A sleeve guides a measuring machine's vertical ram on air. Datum: ram axis, sleeve top; y to the rear.

- Ram: 100 mm square.
- Pads: twelve, 45 mm across, needing 22 mm off the ram, on M12 x 1 screws. At z −60 and −460: x ±25 front and rear, y 0 on both sides.
- Springs press with 330 N; inertia adds 150 N.
- Carriage face y 86: M8 at x ±101, z −110, −245, −380; 8 mm dowels at (−101, −310), (101, −175).
- Tower above: M8 at x ±74, y ±74; 6 mm dowels at (±79, 0). Load 0.7 kN.
- Left: read head, two M3 at y −36, z −380 and −400; lead out at z −345.
- Front: air manifold, two M4 at z −200 and −320; 8 mm hoses at z −143 and −377.
- Both sides: M8 cover stays at (y, z) −49, −244 and 43, −152.
- 30 yearly.

The section is the same from top to bottom, so I extrude it in 6063-T6 and cut it to 490 mm. That holds both pad sets, 400 mm apart. A year needs only some 15 m.

The pads set the bore: 50 + 22 = 72 mm from the axis. Walls of 14 mm give each M12 x 1 screw more than a diameter of thread. A square bore would break into the M8 holes for the tower, only 3 mm from its corners, so the corners are filled by 14 mm bevels.

At the back, ears reach out to x ±116. The carriage screws go through them, outside the sleeve, where a key can reach.

An extrusion is not true enough to stand a tower on. The back is milled, the top is ground square to it, and then all holes are made. Two 25 mm holes in front let the hoses in.

The part in OpenSCAD (millimetres):

```openscad
// Ram guide.

$fn = 96;
eps = 0.01;

SIDES = [-1, 1];
SMALL_PAD = [45, 20];
PAD_ROOM = 2;
GUIDE_WALL = 14;
BEAM_Z = 2745;
SLOPE_FOOT = [-460, 75];
RAM_Y = -270;
SADDLE_RIB_X = 101;
HOOD_STAYS = [[150, -50], [280, -50]];  // up the slope and out of it
TOWER_Z = 3135;
GUIDE_L = 490;
Z_PAD_Z = [-60, -460];
Z_PAD_X = 25;
RAM_W = 100;
GUIDE_BORE = RAM_W / 2 + SMALL_PAD[1] + PAD_ROOM;
GUIDE_HALF = GUIDE_BORE + GUIDE_WALL;
GUIDE_SCREW = 74;
GUIDE_EAR = 116;
TOWER_PLATE_T = 15;
UNIT_HOLES = 20;

PAD_THREAD = 12;
M8_PITCH = 1.25;
M3_CLEARANCE = 3.4;
M4_CLEARANCE = 4.5;
M8_CLEARANCE = 9;
DOWEL = [8, 30];
SMALL_DOWEL = [6, 20];

CARRIAGE_IN_TOWER = [0, -RAM_Y, BEAM_Z - TOWER_Z];
MIDDLE_Z = (Z_PAD_Z[0] + Z_PAD_Z[1]) / 2;
Z_READER_AT = [-36, MIDDLE_Z - 130];  // y, z
Z_FEED_Z = [for (s = SIDES) MIDDLE_Z + s * 117];
nick = GUIDE_BORE - 14;

// y and z of a point `up` the housing's 45 degree slope and `out` of it.
function on_slope(up, out = 0) =
    [SLOPE_FOOT[0] + (up - out) / sqrt(2), SLOPE_FOOT[1] + (up + out) / sqrt(2)];

// Blind hole down from z = 0, with the drill's point.
module drill(d, depth) {
    point = d / 2 / tan(59);
    translate([0, 0, -depth]) cylinder(d = d, h = depth + eps);
    translate([0, 0, -depth - point]) cylinder(r1 = 0, r2 = d / 2, h = point);
}

// Blind tapped hole down from z = 0.
module tap(d, core, depth, pitch) {
    drill(core, depth + 2.5 * pitch);
    translate([0, 0, -depth]) cylinder(d = d, h = depth + eps);
}

// Hole through the left (-1) or right (1) wall.
module side_hole(d, side, y, z)
    translate([side * (GUIDE_BORE + GUIDE_WALL / 2), y, z])
        rotate([0, 90, 0])
            cylinder(d = d, h = GUIDE_WALL + 0.2, center = true);

// Hole through the front (-1) or back (1) wall.
module face_hole(d, side, x, z)
    translate([x, side * (GUIDE_BORE + GUIDE_WALL / 2), z])
        rotate([90, 0, 0])
            cylinder(d = d, h = GUIDE_WALL + 0.2, center = true);

module outline() {
    // body
    hull() {
        for (s = SIDES)
            translate([s * (GUIDE_HALF - 6), -GUIDE_HALF + 6]) circle(6);
        translate([-GUIDE_HALF, 0]) square([2 * GUIDE_HALF, GUIDE_HALF]);
    }
    // ears
    hull() {
        for (s = SIDES)
            translate([s * (GUIDE_EAR - 2), GUIDE_BORE + 2]) circle(2);
        translate([-GUIDE_EAR, GUIDE_BORE + 2])
            square([2 * GUIDE_EAR, GUIDE_WALL - 2]);
    }
    // fillets under the ears
    for (m = [0, 1])
        mirror([m, 0])
            difference() {
                translate([GUIDE_HALF - eps, GUIDE_BORE - 3]) square(3 + eps);
                translate([GUIDE_HALF + 3, GUIDE_BORE - 3]) circle(3);
            }
}

module bore()
    offset(r = 4) offset(delta = -4)
        polygon([
            [-nick, -GUIDE_BORE], [nick, -GUIDE_BORE],
            [GUIDE_BORE, -nick], [GUIDE_BORE, nick],
            [nick, GUIDE_BORE], [-nick, GUIDE_BORE],
            [-GUIDE_BORE, nick], [-GUIDE_BORE, -nick]
        ]);

difference() {
    translate([0, 0, -GUIDE_L])
        linear_extrude(GUIDE_L)
            difference() {
                outline();
                bore();
            }

    // air pads
    for (z = Z_PAD_Z, s = SIDES) {
        for (x = [-Z_PAD_X, Z_PAD_X])
            face_hole(PAD_THREAD, s, x, z);
        side_hole(PAD_THREAD, s, 0, z);
    }

    // tower screws and dowels
    for (a = SIDES, b = SIDES)
        translate([a * GUIDE_SCREW, b * GUIDE_SCREW, 0])
            tap(8, 6.8, ceil(30 - TOWER_PLATE_T + 1.5 * M8_PITCH), M8_PITCH);
    for (s = SIDES)
        translate([s * (GUIDE_BORE + GUIDE_WALL / 2), 0, 0])
            drill(SMALL_DOWEL[0], SMALL_DOWEL[1] / 2 + 3);

    // guide dowels and screws, through the ears
    for (p = [[-SADDLE_RIB_X, 80], [SADDLE_RIB_X, 215]])
        face_hole(DOWEL[0], 1, p[0], p[1] + CARRIAGE_IN_TOWER[2]);
    for (s = SIDES, z = [10, 145, 280])
        face_hole(M8_CLEARANCE, 1, s * SADDLE_RIB_X, z + CARRIAGE_IN_TOWER[2]);

    // reader and manifold screws
    for (s = SIDES) {
        side_hole(M3_CLEARANCE, -1, Z_READER_AT[0], Z_READER_AT[1] + s * UNIT_HOLES / 2);
        face_hole(M4_CLEARANCE, -1, 0, MIDDLE_Z + s * 60);
    }

    // hood stays
    for (s = SIDES, spot = HOOD_STAYS) {
        p = on_slope(spot[0], spot[1]);
        side_hole(8, s, p[0] + CARRIAGE_IN_TOWER[1], p[1] + CARRIAGE_IN_TOWER[2]);
    }

    // air feeds
    for (z = Z_FEED_Z)
        face_hole(25, -1, 0, z);

    // reader cable
    side_hole(14, -1, Z_READER_AT[0], Z_READER_AT[1] + 45);
}
```
